- Drives the hollow input of a reducer in a robot's elbow by a toothed belt.
- Datum: the end face of the reducer's input, measured away from the reducer.
- That end is 42 mm in diameter with a 21 mm bore, and has six M3 threads on a 36 mm circle.
- A tube of 19 mm, which doesn't spin, passes through the middle, with cables inside.
- Belt: GT3, 3 mm pitch, 9 mm wide, its middle 13 mm from the datum. The motor's wheel has 20 teeth, and the ratio must be 1.5 to 1.
- The motor's wheel has flanges. Their rims start 7.2 mm from the datum and come within 21.7 mm of this axis.
- The endless belt is slid on from the free end, with the pulley already in place.
- Belt pull up to 112 N at 4,100 rpm.
- Dry, closed space. 400 a year.

The ratio asks for 30 teeth, which gives an outside diameter of 27.9 mm. With a 21 mm bore, 2.3 mm of metal remains under the grooves. That leaves no room for screws inside the teeth, so the pulley has a 46 mm collar behind them.

The collar is 4 mm thick and holds six M3 screws. A 1.5 mm deep rim on its back centres over the input's 42 mm end. The screw heads reach 7 mm, and the teeth start at 8 mm, so the belt runs clear of them.

The free end has no flange, because the belt must slide on there. The motor's flanged wheel guides the belt.

I turn the body from 6061-T6 and cut the round grooves one by one. At 112 N the torque is only 1.6 N m, so aluminium is enough and keeps the spinning mass low.

The part in CadQuery (millimetres):

```python
"""J4 pulley."""

import math
import cadquery as cq

CLEAR = {2.5: 2.9, 3: 3.4, 4: 4.5, 5: 5.5, 6: 6.6, 8: 9}
LEAD_IN = 0.5
SLIP = 0.04

PITCH, TEETH = 3, 30
J4_INPUT = (42, 21, -31.5)
TOOTH = {5: (0.57, 1.1, 3.2, 0.55, 0.7), 3: (0.38, 0.8, 1.7, 0.3, 0.4)}
J4_PULLEY = 4, 8, 18, 46  # end of the collar, teeth from, to, collar


def wheel_r(pitch, teeth):
    return teeth * pitch / math.tau - TOOTH[pitch][0]


def turned_by(p, degrees):
    a = math.radians(degrees)
    return p.x * math.cos(a) - p.y * math.sin(a), p.x * math.sin(a) + p.y * math.cos(a)


def toothed(pitch, teeth, low, high):
    """A pulley's toothed part: round grooves between lands with rounded tips."""
    r, (groove, under, tip), step = wheel_r(pitch, teeth), TOOTH[pitch][2:], 360 / teeth
    aside = math.acos(((r - under) ** 2 + (r - tip) ** 2 - (groove / 2 + tip) ** 2) / (2 * (r - under) * (r - tip)))
    outward = cq.Vector(math.cos(aside), math.sin(aside), 0)
    corner, centre = outward * (r - tip), cq.Vector(r - under, 0, 0)
    inward = (centre - corner).normalized()
    rounding = [corner + way * tip for way in (inward, (inward + outward).normalized(), outward)]
    other = [cq.Vector(p.x, -p.y, 0) for p in rounding[::-1]]
    bottom, land = centre - cq.Vector(groove / 2, 0, 0), cq.Vector(r, 0, 0)

    outline = cq.Workplane("XY", origin=(0, 0, low)).moveTo(other[0].x, other[0].y)
    for k in range(teeth):
        turn = k * step
        outline = (
            outline
            .threePointArc(turned_by(other[1], turn), turned_by(other[2], turn))
            .threePointArc(turned_by(bottom, turn), turned_by(rounding[0], turn))
            .threePointArc(turned_by(rounding[1], turn), turned_by(rounding[2], turn))
            .threePointArc(turned_by(land, turn + step / 2), turned_by(other[0], turn + step))
        )
    return outline.close().extrude(high - low)


def grooves(pitch, teeth, low, high):
    return (
        cq.Workplane("XY", origin=(0, 0, low))
        .circle(wheel_r(pitch, teeth) + 1)
        .extrude(high - low)
        .cut(toothed(pitch, teeth, low, high))
    )


def hollow_pulley_profile(sizes, input_end, r, lead_in):
    """It centres on the end of a reducer's hollow input shaft."""
    (start, _, end, collar), (spigot, bore, _) = sizes, input_end
    return [
        (bore / 2, 0),
        (spigot / 2 + SLIP / 2, 0),
        (spigot / 2 + SLIP / 2, -1.5),
        (collar / 2, -1.5),
        (collar / 2, start),
        (r, start),
        (r, end - lead_in),
        (r - lead_in, end),
        (bore / 2, end),
    ]


sizes = J4_PULLEY
input_end = J4_INPUT

pulley = (
    cq.Workplane("XZ")
    .polyline(hollow_pulley_profile(sizes, input_end, wheel_r(PITCH, TEETH), LEAD_IN))
    .close()
    .revolve(360, (0, 0, 0), (0, 1, 0))
)
pulley = pulley.cut(grooves(PITCH, TEETH, sizes[1], sizes[2] + 1))

screw_holes = cq.Workplane("XY").polarArray(36 / 2, 0, 360, 6).circle(CLEAR[3] / 2).extrude(sizes[0])
pulley = pulley.cut(screw_holes)

result = pulley
```
